Each of two countershafts in a helicopter gearbox drives the main gear through one of these, so we need 80 a year.

The main gear is acetal, with 72 teeth of module 1.5 and 20° pressure angle. It must turn at a quarter of this part's speed, on centres 67.5 apart. Take z = 0 at this part's lower end: the gear's teeth then run from −0.5 to 17.5.

A drawn-cup roller clutch, 18 outside and 26 long, must sit inside from z = 0 to 26 and turn with the part. Its thin cup takes its size from whatever holds it. A pulley boss, 20 across, lies at z = 26.2. The pulley's rim hangs down round this part from z = 19, with a hollow 57 across.

The torque is 5.5 N m with one motor out, and 8.3 N m at peak, at 5,000 rpm. A film of grease reaches the teeth.

A ratio of four against 72 teeth gives 18 teeth, and 27 mm of pitch diameter fits the 67.5 centres. The root circle is 23.25, so 2.6 mm of steel remains between the teeth and the 18 mm clutch.

At peak the teeth carry 8.3 N m / 13.5 mm = 615 N, or about 75 MPa at the root. That is light for 42CrMo4, which also gives the clutch's cup a stiff seat.

The teeth are 18 long, but the clutch needs 26. A plain hub of 23 makes up the rest. It lies just below the root circle, so the hob runs out over it without cutting. The hub also clears the pulley's hollow easily.

I turn and bore the blank in one chucking, hob it, and then grind the bore to 17.98. Grinding comes last because the bore sets the clutch's running size. The steel is blackened against rust.

CAD program (CadQuery, mm):

```python
"""Pinion. The freewheel sits in the pinion, so that a failed motor, belt or countershaft drops out."""

import math
import cadquery as cq

MODULE = 1.5
PINION_TEETH = 18
BACKLASH = 0.12
PINION_FACE = 18
CLUTCH = (12, 18, 26)
CLUTCH_GRIP = 0.02


def polar(r, angle):
    return r * math.cos(math.radians(angle)), r * math.sin(math.radians(angle))


def gear_outline(teeth):
    """Involute teeth of 20 degrees; one tooth is centred on +x."""
    pitch_r = MODULE * teeth / 2
    base_r, root_r, tip_r = pitch_r * math.cos(math.radians(20)), pitch_r - 1.25 * MODULE, pitch_r + MODULE
    involute = lambda r: math.tan(a := math.acos(min(base_r / r, 1))) - a
    half = lambda r: math.degrees((math.pi * MODULE / 2 - BACKLASH) / (2 * pitch_r) + involute(pitch_r) - involute(r))
    foot_r = root_r + 0.3 * MODULE
    root_half = half(foot_r) + math.degrees(0.25 * MODULE / root_r)
    radii = (foot_r, pitch_r - 0.3 * MODULE, tip_r)
    step = 360 / teeth
    outline = cq.Workplane("XY").moveTo(*polar(root_r, root_half - step))
    for k in range(teeth):
        a = k * step
        rise, fall = [polar(r, a - half(r)) for r in radii], [polar(r, a + half(r)) for r in radii[::-1]]
        outline = (
            outline.lineTo(*polar(root_r, a - root_half))
            .lineTo(*rise[0])
            .threePointArc(rise[1], rise[2])
            .lineTo(*fall[0])
            .threePointArc(fall[1], fall[2])
            .lineTo(*polar(root_r, a + root_half))
        )
    return outline.close()


hub, top, r = 11.5, CLUTCH[2], (CLUTCH[1] - CLUTCH_GRIP) / 2

pinion = (
    gear_outline(PINION_TEETH)
    .extrude(PINION_FACE)
    .union(cq.Workplane("XY").circle(hub).extrude(top).faces(">Z").edges().chamfer(0.5))
    .cut(cq.Workplane("XY").circle(r).extrude(top))
    .faces("<Z")
    .edges(cq.selectors.NearestToPointSelector((0, 0, 0)))
    .chamfer(0.3)
)

result = pinion
```
